A belt runs in a shallow room in a robot's wrist fork, closed by a flat screwed-on cover. Keep water jets and dust out of it (IP65).

Coordinates are from the rear pulley's axis, x toward the front pulley:
- the room's edge is an arc of 38 mm radius about (0, 0) and one of 26 mm about (84.5, 0), joined by tangents;
- a 4.5 mm cable hole at (104, 18.3) breaks into that edge;
- M3 threads lie 44.5 mm from the rear axis at 80, 145, 215 and 280°, and 32.5 mm from the front one at -90, 0 and 90°;
- a seat 2 mm deep will be milled to the seal's outline, and the cover comes down on the metal beside it.

The cover is opened for belt service, and the seal should survive that. 1,000 a year.

Seven small screws on a thin cover can't squeeze solid rubber evenly over such a long edge, so I use closed-cell EPDM foam. It is 3 mm thick in a 2 mm seat. The cover stops on metal, so the foam is always squeezed by a third, however hard the screws are tightened.

The band is 3.5 mm wide and follows the room: arcs of 41.5 and 29.5 mm outside, 38 and 26 mm inside. That leaves at least 1.1 mm of metal to the M3 threads, so all of the screws stay outside the seal and can't leak into the room.

At the cable hole the plain band would shrink to about half a millimetre. A round ear, 11.5 mm across, goes round the hole and keeps the full 3.5 mm there.

A steel-rule die cuts it in one stroke from sheet, cheaply enough to fit a new one if the old one has set.

CAD program (CadQuery, mm):

```python
"""Belt gasket."""

import math
import cadquery as cq


def polar(radius, angle):
    return radius * math.cos(math.radians(angle)), radius * math.sin(math.radians(angle))


FOAM = 3
SMALL_LEADS = (27.5, 41)
A6_BELT_SPAN = 84.5
BELT_ROOM = (38, 26)
BELT_REBATE = (41.5, 29.5)
A6_LEAD_ANGLE = 153.5
FORK_LEAD = polar(SMALL_LEADS[1], A6_LEAD_ANGLE)
FORK_LEAD_X, FORK_LEAD_HOLE = 104, 4.5


def lozenge(first, second, span):
    """Two circles of these radii, span apart along x, and their tangents."""
    lean = math.degrees(math.acos((first - second) / span))
    (x0, y0), (x1, y1) = polar(first, lean), polar(second, lean)
    return (
        cq.Workplane("XY")
        .moveTo(x0, y0)
        .threePointArc((-first, 0), (x0, -y0))
        .lineTo(span + x1, -y1)
        .threePointArc((span + second, 0), (span + x1, y1))
        .close()
    )


def belt_seal():
    lead = cq.Workplane("XY").pushPoints([(FORK_LEAD_X, FORK_LEAD[1])])
    rebate = lozenge(*BELT_REBATE, A6_BELT_SPAN).extrude(FOAM).union(lead.circle((FORK_LEAD_HOLE + 7) / 2).extrude(FOAM))
    room = lozenge(*BELT_ROOM, A6_BELT_SPAN).extrude(FOAM).union(lead.circle(FORK_LEAD_HOLE / 2).extrude(FOAM))
    return rebate.cut(room)


result = belt_seal()
```
